Stub axle for the front wheel of a 1/10 drift car. It goes through the knuckle from the inboard side and turns with the wheel. Distances in mm from the inboard bearing's outer face.

- Two bearings 5 × 10 × 4, outer faces at 0 and 16.6, pushed in by hand; only the axle and hub keep them in. Inner rings are 6.4 across; outer rings begin at 8.75.
- Dust tube between the bearings, bore 5.3.
- 12 mm hex hub, driven by a 2 mm cross pin at 18.4.
- M4 wheel nut, at about 27 to 32.
- Load: 3.9 N at the wheel's centre plane, at 28.3, plus kerb knocks far above that.
- The owner fits and removes it without a press.
- 2,000 a year, packed loose.

The pin hole weakens the journal. The wheel's 3.9 N acts 9.9 mm outboard of it, giving 39 N·mm. The drilled 4.98 mm section has a modulus of about 4.9 mm³, so the stress is only 8 MPa. Kerb knocks decide the steel: 42CrMo4 bar already tempered to 40 HRC, which should yield there at about 5 N·m. It is turned as it comes, so no hardening can warp it, and then blackened.

The journal is 0.02 mm under the bearing bore, for fitting by hand, and 21 mm long, so the pin hole lies in full-size metal. It runs out in a cone to the M4 thread, which avoids a notch at the thread's root. The end at 33.5 mm gives the nut its full height.

A 6.8 mm head, 1.5 mm thick, bears on the inner ring, stays clear of the outer one and keeps the inboard bearing in.

The model, in CadQuery:

```python
"""Axle."""

import cadquery as cq

WHEEL_BEARING = (5.0, 10.0, 4.0)
AXLE_D, AXLE_PLAY, JOURNAL_L, AXLE_HEAD_D, AXLE_HEAD_H, AXLE_HEAD_BEVEL = WHEEL_BEARING[0], 0.02, 21.0, 6.8, 1.5, 0.6
AXLE_THREAD_D, AXLE_THREAD_L, HUB_PIN_D, HUB_PIN_AT = 4.0, 12.5, 2.0, 18.4  # M4 wheel nut; 2 mm pin of a 12 mm hex hub


def half_section(points):
    """The section (radius, z) of a turned piece."""
    return cq.Workplane("XZ").polyline(points).close()


def axle_profile():
    """The axle as (diameter, z), from the thread's end to the head's underside at z = 0. The journal runs out in a cone, so that the thread's root has no notch."""
    d, end = AXLE_D - AXLE_PLAY, JOURNAL_L + AXLE_THREAD_L
    return [(AXLE_THREAD_D - 1, end), (AXLE_THREAD_D, end - 0.5), (AXLE_THREAD_D, JOURNAL_L + (d - AXLE_THREAD_D) / 2), (d, JOURNAL_L), (d, 0), (AXLE_HEAD_D, 0)]


axle = (
    half_section([(0, JOURNAL_L + AXLE_THREAD_L), *[(d / 2, z) for d, z in axle_profile()], (AXLE_HEAD_D / 2, -AXLE_HEAD_H), (0, -AXLE_HEAD_H)])
    .revolve(360, (0, 0), (0, 1))
    .faces("<Z")
    .edges()
    .chamfer(AXLE_HEAD_BEVEL)
)
hub_pin = cq.Workplane("YZ").center(0, HUB_PIN_AT).circle(HUB_PIN_D / 2).extrude(AXLE_D, both=True)

result = axle.cut(hub_pin)
```
